A sealed drive in a toy fish needs its top closed for good, against 2 m of pool water. With x forward and z up from the tail hinge, the ABS housing below has a flat rim 1.4 mm wide at z = -3. Inside, a motor 20 mm wide reaches z = 5.5. A 2.5 mm crank shaft comes out at x = 18 and turns at 3.4 rev/s in a 6 x 1.5 mm bush, with a 2.5 x 1.5 mm O-ring above it; the crank turns from z = -0.3 upward. A 7 x 1 mm ring keeps the O-ring in. The lid must also hold the motor from above, between x = 45.9 and 70.9, and the tops of two 1.5 mm gear axles, at x = 26.7 (top at z = -1.8) and x = 34.7 (z = 0.3). It keeps down the M2.5 nut of the battery door's screw, whose top lies at z = -9.8 in an open tower of the housing at x = 88.5. A lever's tip sweeps to x = 27.6 between z = 4.2 and 6.2, and body ribs at x = 38 and 62 start at z = 7.8, no nearer the middle than 10 mm. Two foam floats lie over the lid from z = 11 upward, as far forward as x = 77, with a slot 3.2 mm wide between them that is free up to z = 19. Two 1.5 mm sensing pins pass out at x = 80, 9.2 mm either side of the middle, and water must not bridge them once the fish has drained. Make 200,000 a year.

Nothing inside needs service, so the lid is moulded in ABS and welded ultrasonically. A ridge 0.5 mm wide and 0.35 mm high runs round the rim and melts until flat lands meet, which also fixes the height of everything the lid holds. A tongue 1 mm deep locates it.

The deck stays low under the crank. A hood 56 x 27.8 mm rises over the motor to z = 7.6 and starts at x = 28.2, just ahead of the lever's sweep. Its 1.3 mm roof spans 25.2 mm, so 2 m of water gives 0.5 x 0.02 x (25.2/1.3)² = 4 MPa.

The gland is 4.9 mm across, which squeezes the ring by 20 per cent, and it's formed whole in the cavity so no parting line crosses the seal. Each sensing pin leaves through a raised cup for potting, with a rib 7 mm high between the two to part any puddle. A rib only 5 mm long wouldn't: a puddle on the flat roof would reach round its rear end, and water can stand some 3.5 mm deep on ABS, well over the cups' 1.5 mm. Brimming at the roof's rounded edges it reaches 4.2 mm, and in the 1.1 mm between the rib and the foam floats it can creep 2.3 mm higher, 6.5 mm in all. So the rib runs the whole length of the hood, over both rounded ends, and tops that by 0.5 mm. It ends at z = 14.6, in the slot between the floats, 4.4 mm below the slot's free height.

The part in build123d (millimetres):

```python
"""Housing lid."""

import math
from build123d import *

DRAFT = 0.6  # ribs and hidden walls
BOSS_DRAFT = 1.0
RIB = 1.0  # at its tip
GAP = 0.1  # between mouldings that locate each other
LEAD = 0.3  # lead-in of bores and spigots
DOOR_SCREW_X = 88.5
DOOR_SCREW_D = 2.5
CELL_L = 44.3
STRIP = 0.4
POT_D = 2.6
POT_WALL = 0.9
POT_DEEP = 1.5
CELL_SPRING = dict(wire=0.4, outer=3.6, active_coils=4, free_length=5.6, fitted_length=3.6)
HOUSE_WALL = 1.4
RIM_Z = -3
FLOOR_Z = -11.7
BAY_REAR, BAY_HALF, BAY_R, BAY_WALL = 28, 10.9, 2, 1.2
BAY_FRONT = BAY_REAR + CELL_L + CELL_SPRING["fitted_length"] + 2 * STRIP
SKIRT, HOUSE_FRONT, GEAR_ROOM_R, TOWER_R = 4.4, 86, 9.1, 4.4  # SKIRT: from the bay to the outside
HOOD_Z = 7.6
HOOD_SPAN = (28.2, 84.2)
HOOD_HALF = 13.9
HOOD_WALL = 1.3
DIRECTOR_W, DIRECTOR_H, DIRECTOR_TIP = 0.5, 0.35, 0.06  # the lid's energy director: it melts into the rim until the flat lands meet
NUT_AF, NUT_H, NUT_Z = 5, 2, -11.8  # ISO 4032, M2.5
SENSE_X = 80
SENSE_Y = 9.2
SENSE_D = 1.5
SENSE_HOLE, SENSE_RIB_H = 1.9, 7  # in the lid; the rib between the pins, higher than water can stand beside it
MODULE = 0.4
PINION_TEETH = 9
MIDDLE_TEETH = 31
OUTPUT_TEETH = 35
CRANK_X = 18
MESH_IN = 0.06  # the teeth push the gears apart through their bearings' play
MIDDLE_X = CRANK_X + MODULE * (PINION_TEETH + OUTPUT_TEETH) / 2 - MESH_IN
CROWN_X = MIDDLE_X + MODULE * (PINION_TEETH + MIDDLE_TEETH) / 2 - MESH_IN
MOTOR_X = 45.9
MOTOR_Z = -2.1
MOTOR_D = 20.1
MOTOR_FLATS = 15.1
MOTOR_L = 25
MOTOR_BOSS = 6.1
CRADLES = (50, 62)
CROWN_DEPTHS = (1.8, 2.65)
CROWN_Z = (-8.6, -5.8, MOTOR_Z - CROWN_DEPTHS[1], -4.3)  # pinion's end, disc's two faces, hub's end
MIDDLE_Z = (-11.3, -8.1, -6.3)  # pinion's end, wheel's two faces
AXLE_D, AXLE_L, MIDDLE_AXLE_Z, CROWN_AXLE_Z = 1.5, 12, -13.8, FLOOR_Z
PLAY = 0.1
PRESS = 0.06
END_FLOAT = 0.3
BUSH_D = 6
BUSH_L = 1.5
GLAND_D = 4.9
GLAND_Z = (-3.7, -1.7)
RETAINER_D = 7
RETAINER_TOP = -0.7


def level(z):
    return Plane.XY.offset(z)


def lean(height, draft=DRAFT):
    return abs(height) * math.tan(math.radians(draft))


def post(tip, way, length, d, draft=DRAFT):
    """A round boss, d across at its tip, that widens along way toward its root."""
    return Solid.make_cone(d / 2, d / 2 + lean(length, draft), length, Plane(tip, z_dir=way))


def rib(plane, first, second, length, draft=DRAFT):
    """A rib whose tip spans first and second on the plane; it widens over length, along the plane's normal or against it."""
    with BuildPart() as part:
        with BuildSketch(plane):
            with Locations((sum(first) / 2, sum(second) / 2)):
                Rectangle(abs(first[1] - first[0]), abs(second[1] - second[0]))
        extrude(amount=length, taper=-draft)
    return part.part


def about(middle, width):
    return middle - width / 2, middle + width / 2


def bore(x, y, z0, z1, d):
    return Solid.make_cylinder(d / 2, z1 - z0, Plane((x, y, z0)))


def socket(x, y, mouth, end, d, lead=LEAD):
    """An upright bore from z = mouth to z = end, with a lead-in."""
    plane = Plane((x, y, mouth), z_dir=(0, 0, end - mouth))
    return Solid.make_cylinder(d / 2, abs(end - mouth), plane) + Solid.make_cone(d / 2 + lead, d / 2, lead, plane)


def bay_plan(grow, front=None):
    """The battery bay's outline, grown all round; front moves its front end."""
    rear, front = BAY_REAR - grow, front or BAY_FRONT + grow
    with BuildSketch() as plan:
        with Locations(((rear + front) / 2, 0)):
            RectangleRounded(front - rear, 2 * (BAY_HALF + grow), BAY_R + grow)
    return plan.sketch


def gear_room_plan(inward=0.0):
    with BuildSketch() as plan:
        with Locations((CRANK_X + 8, 0)):
            SlotCenterToCenter(16, 2 * (GEAR_ROOM_R - inward))
    return plan.sketch


def rim_plan(inward=0.0):
    """The housing's outline at its rim: outside, with the nut's tower, or that far inside, without it."""
    with BuildSketch() as plan:
        add(bay_plan(SKIRT - inward, HOUSE_FRONT - inward))
        add(gear_room_plan(inward))
        with Locations((DOOR_SCREW_X, 0)):
            if inward:
                Circle(TOWER_R + inward - HOUSE_WALL, mode=Mode.SUBTRACT)
            else:
                Circle(TOWER_R)
    return plan.sketch


def motor_seat(grow, x0, x1):
    """The can's section, from x0 to x1."""
    with BuildPart() as seat:
        with BuildSketch(Plane.YZ.offset(x0)):
            with Locations((0, MOTOR_Z)):
                Circle(MOTOR_D / 2 + grow)
                Rectangle(2 * MOTOR_D, MOTOR_FLATS + 2 * grow, mode=Mode.INTERSECT)
        extrude(amount=x1 - x0)
    return seat.part


def motor_cradle(tip_z, length, half):
    """Two saddles for the can and a plate at each of its ends; the housing has them below it, the lid above."""
    ends = (MOTOR_X - 0.15 - RIB / 2, MOTOR_X + MOTOR_L + 0.15 + RIB / 2)
    with BuildPart() as cradle:
        for x in CRADLES:
            add(rib(level(tip_z), about(x, RIB), (-half, half), length))
        add(motor_seat(GAP / 2, MOTOR_X, MOTOR_X + MOTOR_L), mode=Mode.SUBTRACT)
        for x in ends:
            add(rib(level(tip_z), about(x, RIB), about(0, MOTOR_BOSS + 3.4), length))
        with BuildSketch(Plane.YZ.offset(ends[0] - RIB)):
            with Locations((0, MOTOR_Z)):
                Circle(MOTOR_BOSS / 2 + GAP / 2)
        extrude(amount=MOTOR_L + 4 * RIB, mode=Mode.SUBTRACT)
    return cradle.part


def hood(inward):
    """The raised part of the lid, or the room in it."""
    with BuildPart() as part:
        with BuildSketch(level(RIM_Z)):
            with Locations((sum(HOOD_SPAN) / 2, 0)):
                RectangleRounded(HOOD_SPAN[1] - HOOD_SPAN[0] - 2 * inward, 2 * (HOOD_HALF - inward), 4.5 - inward)
        extrude(amount=HOOD_Z - inward - RIM_Z, taper=DRAFT)
        fillet(part.edges().group_by(Axis.Z)[-1], 2.2 - inward)
    return part.part


def energy_director():
    """A ridge under the lid, closed all round the dry room in the middle of the housing's rim. It is drawn as moulded, sunk into the rim."""
    with BuildPart() as ridge:
        for side, mode in ((-1, Mode.ADD), (1, Mode.SUBTRACT)):
            loft([level(z) * rim_plan(HOUSE_WALL / 2 + side * wide / 2) for z, wide in ((RIM_Z, DIRECTOR_W), (RIM_Z - DIRECTOR_H, DIRECTOR_TIP))], ruled=True, mode=mode)
    return ridge.part


def pin_pot():
    """The cup on the hood and the hole under it, about a sensing pin."""
    with BuildPart() as pot:
        add(bore(0, 0, HOOD_Z - HOOD_WALL + 2 * LEAD, HOOD_Z, SENSE_HOLE))
        add(bore(0, 0, HOOD_Z, HOOD_Z + POT_DEEP, POT_D + SENSE_HOLE - SENSE_D))
    return pot.part


roof, boss_end = HOOD_Z - HOOD_WALL, GLAND_Z[0] - BUSH_L
with BuildPart() as lid:
    extrude(level(RIM_Z) * rim_plan(), HOUSE_WALL)
    add(hood(0))
    # the rib between the sensing pins runs over both rounded ends of the hood; the room cuts it off under the roof
    add(rib(level(HOOD_Z + SENSE_RIB_H), (HOOD_SPAN[0] + 0.3, HOOD_SPAN[1] - 0.3), about(0, RIB), -SENSE_RIB_H - 3))
    add(hood(HOOD_WALL), mode=Mode.SUBTRACT)
    with BuildSketch(level(RIM_Z)):  # the tongue that locates it for welding
        add(rim_plan(HOUSE_WALL + 0.07))
        add(rim_plan(HOUSE_WALL + 1.07), mode=Mode.SUBTRACT)
    extrude(amount=-1)
    add(energy_director())
    add(motor_cradle(MOTOR_Z + 0.6, roof - MOTOR_Z - 0.3, HOOD_HALF - 1.2))
    # each sensing pin stands in a raised cup
    for y in (-SENSE_Y, SENSE_Y):
        add(post((SENSE_X, y, HOOD_Z + POT_DEEP), (0, 0, -1), POT_DEEP + 0.3, POT_D + SENSE_HOLE - SENSE_D + 2 * POT_WALL, BOSS_DRAFT))
        add(socket(SENSE_X, y, roof, HOOD_Z, SENSE_HOLE, 2 * LEAD), mode=Mode.SUBTRACT)
        with Locations((SENSE_X, y)):
            add(pin_pot(), mode=Mode.SUBTRACT)
    # upper seats of the axles
    add(post((CROWN_X, 0, CROWN_Z[3] + END_FLOAT), (0, 0, 1), roof - CROWN_Z[3] - GAP, 3.5))
    add(bore(MIDDLE_X, 0, RIM_Z - 0.4, MIDDLE_AXLE_Z + AXLE_L + 1.3, 3.8))
    add(rib(level(MIDDLE_Z[2] + END_FLOAT), (MIDDLE_X - 2, MIDDLE_X - 0.9), about(0, 2), RIM_Z - MIDDLE_Z[2]))
    add(socket(CROWN_X, 0, CROWN_Z[3] + END_FLOAT, CROWN_AXLE_Z + AXLE_L + 0.3, AXLE_D + PLAY / 2), mode=Mode.SUBTRACT)
    add(socket(MIDDLE_X, 0, RIM_Z - 0.4, MIDDLE_AXLE_Z + AXLE_L + 0.3, AXLE_D + PLAY / 2), mode=Mode.SUBTRACT)
    # the tube that holds the door's nut down in its pocket
    nut_top = NUT_Z + NUT_H + 2 * GAP
    add(post((DOOR_SCREW_X, 0, nut_top), (0, 0, 1), RIM_Z - nut_top, NUT_AF + 0.2, BOSS_DRAFT))
    add(post((DOOR_SCREW_X, 0, RIM_Z), (0, 0, -1), RIM_Z - nut_top, DOOR_SCREW_D + 0.3, BOSS_DRAFT), mode=Mode.SUBTRACT)
    # the crank shaft's bearing and gland
    add(bore(CRANK_X, 0, boss_end, RIM_Z, BUSH_D + 2 * BAY_WALL))
    add(bore(CRANK_X, 0, GLAND_Z[0], RETAINER_TOP, RETAINER_D + 2.4))
    add(bore(CRANK_X, 0, GLAND_Z[1], RETAINER_TOP, RETAINER_D + 0.05), mode=Mode.SUBTRACT)
    add(socket(CRANK_X, 0, *GLAND_Z[::-1], GLAND_D), mode=Mode.SUBTRACT)
    add(socket(CRANK_X, 0, boss_end, GLAND_Z[0], BUSH_D - PRESS), mode=Mode.SUBTRACT)

result = lid.part
```
